Between the side rails of a beach rover, 210 mm apart, hangs a closed tub for a 145 x 49 x 26 mm battery of 0.38 kg and a 160 x 96 mm circuit board, which has a 3.2 mm screw hole at each corner, 5 mm in from both edges. There is 205 mm of length behind a crossmember, and 80 mm of depth below the rail tops. The rails take M5 screws 45 and 157 mm behind the crossmember, 15 mm below their tops. A flat cover lies on the rail tops, over 3 mm foam to be squeezed to 2 mm. Plugged cables leave forward on the centreline, 48 mm below the rail tops, through an M20 gland. At 38 mm below, an M20 gland faces rearward 80 mm to the right, and M16 glands face forward and rearward 80 mm to the left. Sand, salt air and sun; 20 a year.

Walls, posts and gasket seat in one piece suit printing, and ASA stands the sun. The tub is printed on its floor. It measures 209.4 x 192 mm and ends 68 mm below the rail tops, with 2 mm walls and a 1.7 mm floor. At the rails' full 210 mm it would have no play, and a print that comes out slightly large wouldn't go in. So it is 0.3 mm narrower on each side, and the rail screws draw its walls to the rails. The cover's side screws stand 101.15 mm from the centreline, and move out with the walls by up to 0.3 mm; 3.4 mm holes in the cover, at 101.3 mm, allow for both ends of that travel.

So thin a floor shouldn't carry a bouncing battery. Two ribs, 13 mm high and 4 mm thick, run from wall to wall along the battery's sides and take its load to the rails. Two posts, one at each rib, hold a strap.

The rim widens inward to 5 mm for the gasket. At each of ten cover screws a 2 mm pip stands up to the cover, so that tightening can't crush the foam past 2 mm. The walls are thickened to 3 mm at the four rail screws. A 5 mm hole takes a membrane vent.

CAD program (build123d, mm):

```python
"""Under-tray.

x points to the rover's left from its centreline, y rearward from the frame's front face, z up from the ground.
The crossmember's rear edge is at y = 205, and the rail tops are at z = 140.
"""

from build123d import *

PROFILE = 30
FRAME_W = 270
RAIL_Z = 110
RAIL_TOP, RAIL_MID = RAIL_Z + PROFILE, RAIL_Z + PROFILE / 2
INNER_X = FRAME_W / 2 - PROFILE
BELLY_PLAY = 0.3  # between the tub and each rail, until the rail screws draw the walls out
BELLY_X = INNER_X - BELLY_PLAY
M5 = 5.5
INSERT_D = 4
INSERT_HOLE = 6.5
BIG_PILOT, BIG_PILOT_DEEP = 2.4, 9  # for 2.9 mm tapping screws
LEAD_IN = 0.4
GASKET_T = 3
GASKET_SQUEEZE = 1
SEAL_W = 5
SEAL_T = 1
SCREW_IN, SEAL_LOBE, LOBE_DEEP, LOBE_RUN, PIP_D, PIP_H = 3.7, 7.2, 5, 12, 7, GASKET_T - GASKET_SQUEEZE
M16_GLAND = (16, 20, 23, 10, 22, 5)
M20_GLAND = (20, 25, 27, 14, 26, 6)
COVER_SCREW_X, COVER_SCREW_YS = 42, (230, 306, 382)
BELLY_Y, BELLY_Z, BELLY_R, BELLY_T = (210, 402), 72, 12, 2
BELLY_FLOOR = BELLY_Z + 1.7
BELLY_SCREW_YS, BELLY_PAD, BELLY_RIB_H, BELLY_RIB_T = (250, 362), 3, 13, 4
BREATHER_AT = (24, 116)
BREATHER_HOLE = 5
BATTERY_SIZE = (145, 49, 26)
BATTERY_Y = 359
PAD_T = 8
PAD_SQUEEZE = 2.6
STRAP_SPAN = 62
STRAP_W = 20
BATTERY_Z = BELLY_FLOOR + PAD_T - PAD_SQUEEZE
STRAP_Z = BATTERY_Z + BATTERY_SIZE[2]
DRIVE_SIZE = (160, 96)
DRIVE_AT = (0, 272, 82)
BOARD_EDGE = 5
HARNESS_Z, LEAD_X, LEAD_Z, DECK_HOLE_Y = 92, 80, 102, 155  # the leads to the rear pass the battery's ends
CONSOLE_SIZE = (108, 40)
CONSOLE_Z = 89
CONSOLE_GLAND_Y = 464
CUT, FOOT = Mode.SUBTRACT, (Align.CENTER, Align.CENTER, Align.MIN)
LEFT, RIGHT, REAR, FRONT, UP, DOWN = (1, 0, 0), (-1, 0, 0), (0, 1, 0), (0, -1, 0), (0, 0, 1), (0, 0, -1)
SIDES = (1, -1)


def place(at, way=UP, x=None):
    """A location at a point, with its z along way."""
    return Plane(origin=at, z_dir=way, x_dir=x or (REAR if abs(way[0]) > 0.99 else LEFT)).location


def block(x, y, z, mode=Mode.ADD):
    """A box between two x, two y and two z."""
    with Locations(tuple((a + b) / 2 for a, b in (x, y, z))):
        Box(*(abs(b - a) for a, b in (x, y, z)), mode=mode)


def peg(at, way, d, length, mode=Mode.ADD):
    with Locations(Plane(origin=at, z_dir=way)):
        Cylinder(d / 2, length, align=FOOT, mode=mode)


def bore(at, way, d, depth, lead_in=LEAD_IN):
    """A hole with a lead-in at its mouth."""
    peg(at, way, d, depth, CUT)
    with Locations(Plane(origin=at, z_dir=way)):
        Cone(d / 2 + lead_in, d / 2, lead_in, align=FOOT, mode=CUT)


def corners(size, edge):
    return [(sx * (size[0] / 2 - edge), sy * (size[1] / 2 - edge)) for sx in SIDES for sy in SIDES]


def sealing_rim(plan, screws, wall):
    """Inside a wall whose top is z = 0: the seat for a gasket that passes inboard of the cover's screws. plan: the wall's outline at an inset."""
    outside, inside, mouth, bounds = plan(0), plan(wall), plan(SEAL_W), plan(0).bounding_box()
    with BuildPart(mode=Mode.PRIVATE) as rim:
        extrude(outside, SEAL_T + SEAL_W - wall, dir=DOWN)
        extrude(mouth, SEAL_T, dir=DOWN, mode=CUT)
        loft([Pos(0, 0, -SEAL_T) * mouth, Pos(0, 0, wall - SEAL_W - SEAL_T) * inside], ruled=True, mode=CUT)
        for x, y in screws:
            peg((x, y, 0), DOWN, 2 * SEAL_LOBE, LOBE_DEEP)
            foot = [low if v - low < SEAL_W else high if high - v < SEAL_W else v for v, low, high in zip((x, y), bounds.min, bounds.max)]
            for at, r in ((x, y, -LOBE_DEEP), SEAL_LOBE), ((*foot, -LOBE_DEEP - LOBE_RUN), 0.5):  # each lobe runs out into its wall or corner
                with BuildSketch(Plane(at)):
                    Circle(r)
            loft()
        extrude(outside, LOBE_DEEP + LOBE_RUN, dir=DOWN, mode=Mode.INTERSECT)
        for x, y in screws:
            peg((x, y, 0), UP, PIP_D, PIP_H)
    return rim.part


# The side screws move out with the walls, so they start half the play inboard of the cover's holes
COVER_SCREWS = [*[(s * (INNER_X - BELLY_PLAY / 2 - SCREW_IN), y) for s in SIDES for y in COVER_SCREW_YS],
                *[(s * COVER_SCREW_X, y) for s in SIDES for y in (BELLY_Y[0] + SCREW_IN, BELLY_Y[1] - SCREW_IN)]]
HARNESS_GLANDS = [place((0, BELLY_Y[0], HARNESS_Z), FRONT), place((0, DECK_HOLE_Y, RAIL_TOP), DOWN, RIGHT)]
SWITCH_GLANDS = [place((-LEAD_X, BELLY_Y[1], LEAD_Z), REAR), place((-CONSOLE_SIZE[0] / 2, CONSOLE_GLAND_Y, CONSOLE_Z), RIGHT, UP)]
MOTOR_GLANDS = [place((LEAD_X, y, LEAD_Z), way) for y, way in zip(BELLY_Y, (FRONT, REAR))]
BREATHER = place((BREATHER_AT[0], BELLY_Y[1] - BELLY_T, BREATHER_AT[1]), FRONT)
DRIVE_HOLES = corners(DRIVE_SIZE, BOARD_EDGE)
STRAP_YS = [BATTERY_Y + s * STRAP_SPAN / 2 for s in SIDES]


def belly_plan(inset):
    with BuildSketch(mode=Mode.PRIVATE) as plan:
        with Locations((0, sum(BELLY_Y) / 2)):
            RectangleRounded(2 * (BELLY_X - inset), BELLY_Y[1] - BELLY_Y[0] - 2 * inset, BELLY_R - inset)
    return plan.sketch


top, rim = RAIL_TOP - PIP_H, sealing_rim(belly_plan, COVER_SCREWS, BELLY_T)
with BuildPart() as tray:
    extrude(Pos(0, 0, BELLY_Z) * belly_plan(0), top - BELLY_Z)
    chamfer(tray.edges().group_by(Axis.Z)[0], 1)
    extrude(Pos(0, 0, BELLY_FLOOR) * belly_plan(BELLY_T), top - BELLY_FLOOR, mode=CUT)
    add(Pos(0, 0, top) * rim)
    for s in SIDES:
        for y in BELLY_SCREW_YS:
            block((s * (BELLY_X - BELLY_PAD), s * (BELLY_X - 1)), (y - 9, y + 9), (BELLY_FLOOR, top))
            peg((s * BELLY_X, y, RAIL_MID), (-s, 0, 0), M5, BELLY_PAD, CUT)
        x = s * (BATTERY_SIZE[0] / 2 + 0.6)
        block((x, x + s * BELLY_T), (BATTERY_Y - 18, BATTERY_Y + 18), (BELLY_FLOOR, BELLY_FLOOR + 12))
        y = BATTERY_Y + s * (BATTERY_SIZE[1] / 2 + 0.6)
        block((1 - INNER_X, INNER_X - 1), (y, y + s * BELLY_RIB_T), (BELLY_FLOOR, BELLY_FLOOR + BELLY_RIB_H))  # carries the battery to the walls
    for x, y in COVER_SCREWS:
        bore((x, y, RAIL_TOP), DOWN, INSERT_D, INSERT_HOLE)
    for y in STRAP_YS:
        block((-STRAP_W / 2, STRAP_W / 2), (y - 5.9, y + 5.9), (BELLY_FLOOR, STRAP_Z))
        bore((0, y, STRAP_Z), DOWN, INSERT_D, INSERT_HOLE + 1)
    for x, y in DRIVE_HOLES:
        peg((DRIVE_AT[0] + x, DRIVE_AT[1] + y, DRIVE_AT[2]), DOWN, 7, DRIVE_AT[2] - BELLY_FLOOR)
        bore((DRIVE_AT[0] + x, DRIVE_AT[1] + y, DRIVE_AT[2]), DOWN, BIG_PILOT, BIG_PILOT_DEEP - 0.4)
    for gland, size in (HARNESS_GLANDS[0], M20_GLAND), (SWITCH_GLANDS[0], M20_GLAND), *[(gland, M16_GLAND) for gland in MOTOR_GLANDS]:
        peg(gland.position, -gland.z_axis.direction, size[0] + 0.4, BELLY_T, CUT)
    peg(BREATHER.position, REAR, BREATHER_HOLE, BELLY_T, CUT)

result = tray.part
```
